A drone's video antenna has a round stem, 3 to 3.5 mm thick depending on the make, with a thin lead leaving its lower end. It must stand upright on the tail, survive being knocked over, and pull out by hand for packing.

The place for it is a plain 5.4 mm hole in a 3 mm deck. Both sides of the deck are free there. The holder should go in from above without tools and stay in when the antenna is pulled. It lives outdoors and in damp vans. 1,500 a year.

Something that bends when hit and snaps into a plain hole wants to be rubbery, so I mould it in TPU.

A 5.4 mm neck fills the hole. It is 3.15 mm long between the 7 mm shoulder and the barb, for a 3 mm deck. The barb stands 0.35 mm proud all round and tapers below, so it pushes through from above and resists the pull upward.

The bore is 3.5 mm, for the thickest stem. Three ribs inside it leave a 2.8 mm circle, so a 3 mm stem squeezes each rib by 0.1 mm. A 3.5 mm one presses it flat, by 0.35 mm, and that fit must be tried. The ribs run out to a point near the top, where the stem enters. At the bottom a 2.4 mm hole forms a seat that stops the stem and lets the bare lead through. It doesn't pass the plug on the lead's end: even a small U.FL is about 3 mm wide, 0.6 mm too much. So a knife cut goes through one side, between two ribs and over the whole 13.45 mm length. The plug then goes through the deck's 5.4 mm hole first, and the lead slips into the holder sideways before that is pushed in. The deck's hole keeps the cut shut, but above it a knock could spread the cut and lever the stem out. So, with the stem in, a 2.5 mm cable tie goes round the holder near its top, drawn snug by hand. The knock and the pull by hand must both be tried with it on. The tie is bought, and the model below leaves it out.

The holder rises 8.5 mm above the deck. The mould parts through the axis to free the barb, and a slide forms the ribbed bore. The cut is made after moulding and takes no material away; the model shows it 0.2 mm wide.

The part in FreeCAD (millimetres):

```python
"""Antenna holder. Pushed into the plate's tail until its barb comes through."""

import math

import FreeCAD as App
import Part
from FreeCAD import Vector

PLATE_T = 3
DRAFT = 1
ANTENNA_D = 3.5
HOLDER_HOLE_D = 5.4
HOLDER_BARB = 0.35
HOLDER_H = 8.5
HOLDER_GRIP_D, HOLDER_RIB_D, HOLDER_SEAT_D, HOLDER_SEAT_T = 2.8, 1, 2.4, 0.7  # three ribs grip a stem of 3 to 3.5
HOLDER_CUT_W = 0.2  # a knife cut, made after moulding and drawn open so that it shows; a 2.5 mm cable tie holds it shut near the top


def lean(height, angle=DRAFT):
    return height * math.tan(math.radians(angle))


def turned(points):
    """A solid of revolution about z through (r, z) points."""
    outline = Part.makePolygon([Vector(r, 0, z) for r, z in points + points[:1]])
    return Part.Face(outline).revolve(Vector(0, 0, 0), Vector(0, 0, 1), 360)


bore, neck, under = ANTENNA_D / 2, HOLDER_HOLE_D / 2, -PLATE_T - 0.15
tip, rib_top = under - 1.8, HOLDER_H - 1.5
holder = turned([(HOLDER_SEAT_D / 2, tip), (neck - 0.3, tip), (neck + HOLDER_BARB, under - 0.3), (neck + HOLDER_BARB, under), (neck, under), (neck, 0), (neck + 0.8, 0), (neck + 0.8, 1),
                 (neck + 0.3, 1.5), (neck + 0.3 - lean(HOLDER_H), HOLDER_H), (bore + 0.3, HOLDER_H), (bore, HOLDER_H - 0.5), (bore, tip + HOLDER_SEAT_T), (HOLDER_SEAT_D / 2, tip + HOLDER_SEAT_T)])

rib = turned([(0, tip + HOLDER_SEAT_T), (HOLDER_RIB_D / 2, tip + HOLDER_SEAT_T), (HOLDER_RIB_D / 2, rib_top - 1), (0.1, rib_top), (0, rib_top)])
rib.translate(Vector((HOLDER_GRIP_D + HOLDER_RIB_D) / 2, 0, 0))
ribs = [rib.rotated(Vector(0, 0, 0), Vector(0, 0, 1), angle) for angle in (0, 120, 240)]
holder = holder.multiFuse(ribs).removeSplitter()

# The lead slips in sideways between two ribs, as its plug doesn't pass the seat
slit = Part.makeBox(2 * neck, HOLDER_CUT_W, 4 * HOLDER_H, Vector(-2 * neck, -HOLDER_CUT_W / 2, -2 * HOLDER_H))
holder = holder.cut(slit).removeSplitter()

result = holder
Part.show(result)
```
